- Job: the bearing housing of a rocking axle beam, which swings 2 degrees each way on a fixed 20 mm pin.
- It is carried by the beam's two upright flanges, outer faces 170 mm apart. The flanges end 35 mm above the pin's axis.
- The pin is held by plates 184 mm apart. Between boss and plate, at each end, lie a bush flange (30 across, 1.5 thick) and a 1 mm shim; 0.2 mm end play in total must remain.
- The bushes are 23 mm outside, with 20 mm of length inside the boss.
- Load: 2.5 kN upward from the beam, shared by both ends. The wheels' traction adds up to 1.26 kN along the pin, either way, acting at the floor 200 mm below the pin's axis.
- Dust and floor water.
- 40 a year.

The stack between the plates sets the length: 184 - 2 x (1.5 + 1) - 0.2 = 178.8 mm. It leaves 4.4 mm standing out of each flange, where the weld goes.

Thick-walled S235 tube, 36 mm outside with a 7 mm wall, is nearly the finished piece. It is sawn, then faced to length. The 36 mm backs the 30 mm bush flange out to its rim and leaves 17 mm of the beam's flange above it.

The tube's 22 mm bore leaves 0.5 mm a side. After the boss is welded in, it is bored in line to 22.7 mm and then reamed to 23 H7, so both bushes line up in spite of weld shrinkage. A reamer alone would follow the bent bore, and 1 mm on the diameter is too much for it. A 1.5 mm chamfer at each mouth leads the bush in and clears the root of its flange. With 1.25 kN on each bush the pressure is only 1,250 / (20 x 21.5) = 2.9 MPa. Full traction tilts the beam along the pin, and with the bushes' middles 160.3 mm apart it adds 1,260 x 200 / 160.3 = 1,572 N to one of them: 2,822 / (20 x 21.5) = 6.6 MPa, still little for a steel-backed PTFE bush at so slow a swing.

The part in build123d (millimetres):

```python
"""Pivot boss. A length of tube that takes a bush in each end; its bore is reamed H7 in the welded beam."""

from build123d import *

PIVOT_GAP = 184
PIVOT_BOSS_D = 36
PIVOT_BUSH = (23, 21.5, 30, 1.5)
SHIM_T = 1
PIVOT_PLAY = 0.2
PIVOT_BOSS_L = PIVOT_GAP - 2 * (PIVOT_BUSH[3] + SHIM_T) - PIVOT_PLAY


def rims(part, *radii):
    """The round edges of those radii on a turned piece's two end faces."""
    levels = part.edges().filter_by(GeomType.CIRCLE).group_by(Axis.Z)
    return [edge for edge in levels[0] + levels[-1] if any(abs(edge.radius - r) < 0.01 for r in radii)]


with BuildPart() as boss:
    Cylinder(PIVOT_BOSS_D / 2, PIVOT_BOSS_L)
    Cylinder(PIVOT_BUSH[0] / 2, PIVOT_BOSS_L, mode=Mode.SUBTRACT)
    chamfer(rims(boss.part, PIVOT_BUSH[0] / 2), PIVOT_BUSH[3])

result = boss.part
```
